Vacuum holds one screw (pan head 3.2 mm across, crown radius 2.5) at the end of this nozzle, which must reach down recesses 4.5 mm wide and 14 deep and be changed by hand. It screws into a slider whose lower face is the datum: a 7.5 mm counterbore 1.2 deep, then M7 x 0.75 to 11.5, with a 7.5 x 1 O-ring to be squeezed to 0.8 at the face. A bit runs down the middle, 4 mm thick to 8.3 above the datum and necked to 2 mm from 6.3 above, with its point 23.7 below; the seated crown must lie 3 to 4 mm beyond that point. In use the nozzle rises 7 mm past the bit, into a 10.5 mm bore that starts 0.8 above the datum. The tip takes 30 N upward or sideways, and 2,000 are needed a year.

The recess sets the tube: 4.0 mm outside, 16.5 long. A 2.8 mm bore leaves 3.0 mm² for air round the neck and a wall of 0.6. A 30 N knock puts 30 × 16.5 / 4.77 mm³ = 104 MPa at the tube's root, about half the yield of stainless 303. The whole part is turned from bar.

The mouth, 3.3 x 0.3 mm, centres the head. Its crown sinks 0.43 mm into the edge of the 2.8 bore and closes it at any recess angle, 3.8 mm beyond the bit's point.

Above, a 4.5 mm bore clears the bit's full shank, which reaches further in as the nozzle rises.

A diamond knurl, 10 x 8 mm, gives fingers a grip and still enters the 10.5 bore. The 7.46 mm register centres the nozzle and stops it metal to metal, leaving 0.8 mm for the O-ring. The M7 spigot is 9 mm long.

The model, in CadQuery:

```python
"""Nozzle, tip down. Heights count from the top of its knurl, which lies 0.8 below the slider's lower face."""

import math
import cadquery as cq

EDGE = 0.2  # broken edges
LEAD_IN = 0.3  # chamfer of bores and of the ends that enter them
PLAY = 0.04  # of the register in its counterbore, taken off the register
DRILL_POINT = 140
RELIEF_WIDTH, THREAD_CHAMFER = 1.3, 0.5  # of the groove at the thread's foot, and of the thread's start
SQUEEZED_CORD = 0.8
KNURL_D, KNURL_LENGTH = 10.0, 8.0
KNURL_TEETH, KNURL_LEAD = 27, 54.0  # pressed diamond knurl DIN 82 RGE 1.0, at 30 degrees to the axis
KNURL_DEPTH, KNURL_ROOT, KNURL_FLANK = 0.3, 0.1, 60  # root width and flank angle, as measured along the axis
KNURL_STAGGER = 0.01  # the two hands are drawn so much above and below that depth, so that their roots cross cleanly
TUBE_D, TUBE_LENGTH = 4.0, 16.5
TUBE_START = KNURL_LENGTH + (KNURL_D - TUBE_D) / 2
NOZZLE_LENGTH = TUBE_START + TUBE_LENGTH
TUBE_BORE_D = 2.8
TIP_D, TIP_DEPTH = 3.3, 0.3  # takes the screw's head
REGISTER_D, REGISTER_DEPTH = 7.5, 1.2  # in the slider: centres the nozzle and stops it
REGISTER_HEIGHT = SQUEEZED_CORD + REGISTER_DEPTH
SPIGOT_D = 7.0
SPIGOT_LENGTH = 9.0
SPIGOT_TOP = REGISTER_HEIGHT + SPIGOT_LENGTH
SPIGOT_RELIEF_D = 6.0
NOZZLE_BORE_D, NOZZLE_BORE_DEPTH = 4.5, 9.5  # clears bits with a neck of 20 or more through the whole stroke


def turned(*corners):
    """A solid revolved about z from (diameter, height) corners."""
    return cq.Workplane("XZ").polyline([(d / 2, z) for d, z in corners]).close().revolve(360, (0, 0), (0, 1))


def point_length(d, to_d=0.0):
    """How far a drill's cone runs on from the diameter d."""
    return (d - to_d) / 2 / math.tan(math.radians(DRILL_POINT / 2))


def knurl_grooves(hand):
    """The knurl's grooves of one hand (1 right, -1 left), as a ring with twisted teeth inside."""
    root, rim, run_in = KNURL_D / 2 - KNURL_DEPTH - hand * KNURL_STAGGER, KNURL_D / 2 + 0.1, 0.5
    length, per_mm = KNURL_LENGTH + 2 * run_in, 360 / KNURL_LEAD
    half = KNURL_ROOT / 2 + (rim - root) * math.tan(math.radians(KNURL_FLANK))
    tooth = [(rim, -half), (root, -KNURL_ROOT / 2), (root, KNURL_ROOT / 2), (rim, half)]
    corners = []
    for k in range(KNURL_TEETH):
        for r, z in tooth:
            angle = math.radians(360 * k / KNURL_TEETH + per_mm * (z + hand * 2 * run_in))
            corners.append((r * math.cos(angle), r * math.sin(angle)))
    return (
        cq.Workplane("XY", origin=(0, 0, run_in))
        .circle(KNURL_D)
        .polyline(corners).close()
        .twistExtrude(-length, hand * per_mm * length, combine=False, clean=False)
    )


tip = TIP_DEPTH - NOZZLE_LENGTH
body = turned(
    (0, SPIGOT_TOP),
    (SPIGOT_D - 2 * THREAD_CHAMFER, SPIGOT_TOP),
    (SPIGOT_D, SPIGOT_TOP - THREAD_CHAMFER),
    (SPIGOT_D, REGISTER_HEIGHT + RELIEF_WIDTH),
    (SPIGOT_RELIEF_D, REGISTER_HEIGHT + RELIEF_WIDTH),
    (SPIGOT_RELIEF_D, REGISTER_HEIGHT),
    (REGISTER_D - PLAY, REGISTER_HEIGHT),
    (REGISTER_D - PLAY, 0),
    (KNURL_D - 2 * EDGE, 0),
    (KNURL_D, -EDGE),
    (KNURL_D, -KNURL_LENGTH),
    (TUBE_D, -TUBE_START),
    (TUBE_D, -NOZZLE_LENGTH),
    (0, -NOZZLE_LENGTH),
)
bore = turned(
    (0, SPIGOT_TOP),
    (NOZZLE_BORE_D + 2 * LEAD_IN, SPIGOT_TOP),
    (NOZZLE_BORE_D, SPIGOT_TOP - LEAD_IN),
    (NOZZLE_BORE_D, -NOZZLE_BORE_DEPTH),
    (TUBE_BORE_D, -NOZZLE_BORE_DEPTH - point_length(NOZZLE_BORE_D, TUBE_BORE_D)),
    (TUBE_BORE_D, tip + point_length(TIP_D, TUBE_BORE_D)),
    (TIP_D, tip),
    (TIP_D, -NOZZLE_LENGTH),
    (0, -NOZZLE_LENGTH),
)
nozzle = body.cut(bore)
for hand in (1, -1):
    nozzle = nozzle.cut(knurl_grooves(hand))

result = nozzle
```
